Make the long member between the elbow and wrist castings of a robot arm. Measure x along it from the mouth of the elbow casting.

1. Elbow end: it fits into a ring of 83 mm bore that runs from x = −23 to x = 22.
2. Wrist end: it fits into a socket of 83 mm bore, 28 mm deep, whose mouth lies at x = 404.
3. Two M4 screws secure each end, at x = −13 and x = 417, 25° either side of one line along the member.
4. Two 3 mm cable bundles run through the middle.
5. Bending: about 140 N m held still, 459 N m at the elbow drive's peak. Twist: about 50 N m.
6. Under the still load it should bend less than 0.2 mm between the mouths.
7. It shows, and meets coolant mist.
8. 200 a year.

Stiffness at low mass and a clear middle call for a round tube. I turn it from 6061-T6 tube, drill it in a jig and paint it.

The body is 85 mm outside and 75 mm inside, over 382 mm. With 140 N m along all of it, it bends 140 × 0.382² / (2 × 69 × 10⁹ × 1.01 × 10⁻⁶) = 0.15 mm.

Both ends are turned down to 82.9 mm, which leaves 0.05 mm all round for glue. The shoulders stop against ring and socket, and so set the arm's length. The elbow spigot is 44 mm long. The wrist spigot is 27 mm long and stays 1 mm off the socket's floor.

The spigot is the weakest section: 459,000 × 41.5 / 765,000 = 25 MPa, before the rise at the screw holes. The M4 threads go right through the wall.

The part in CadQuery (millimetres):

```python
"""Forearm tube. It stands along z, and the mouth of the elbow casting (x = 0 in the brief) lies at z = 80."""

import math
import cadquery as cq

FOREARM = 560
EDGE = 0.5  # lead-in chamfer
BOND = 0.1  # clearance of a glued spigot
WRIST_1 = dict(branch_end=76, socket=83, socket_depth=28)
CORNER = dict(branch_end=80, socket_depth=24)
SOCKET_SCREW, SOCKET_SCREW_IN, SOCKET_SCREW_SPREAD = 4, 13, 25
FORE_TUBE, FORE_TUBE_BORE = 85, 75
FORE_COLLAR = dict(height=22)


def socket_screws(z):
    """Where the two screws that secure a bonded tube enter its socket; they lie 25 degrees either side of the casting's -z direction."""
    angles = [math.radians(s * SOCKET_SCREW_SPREAD) for s in (1, -1)]
    return [cq.Plane(origin=(0, 0, z), xDir=(0, 0, 1), normal=(-math.cos(a), -math.sin(a), 0)) for a in angles]


near_mouth, far_mouth = CORNER["branch_end"], FOREARM - WRIST_1["branch_end"]
start = near_mouth - CORNER["socket_depth"] + 2
end = far_mouth + WRIST_1["socket_depth"] - 1
shoulder = near_mouth + FORE_COLLAR["height"]
spigot = WRIST_1["socket"] - BOND
step_edge = 0.4 * (FORE_TUBE - spigot) / 2

tube = (
    cq.Workplane("XY", origin=(0, 0, start))
    .circle(spigot / 2)
    .extrude(end - start)
    .union(cq.Workplane("XY", origin=(0, 0, shoulder)).circle(FORE_TUBE / 2).extrude(far_mouth - shoulder))
    .cut(cq.Workplane("XY", origin=(0, 0, start)).circle(FORE_TUBE_BORE / 2).extrude(end - start))
)
tube = tube.faces("<Z or >Z").edges().chamfer(EDGE)
tube = tube.edges("%CIRCLE").edges(cq.selectors.RadiusNthSelector(-1)).chamfer(step_edge)

for z in (near_mouth - SOCKET_SCREW_IN, far_mouth + SOCKET_SCREW_IN):
    for plane in socket_screws(z):
        tube = tube.cut(cq.Workplane(plane).circle(SOCKET_SCREW / 2).extrude(FORE_TUBE / 2))

result = tube
```
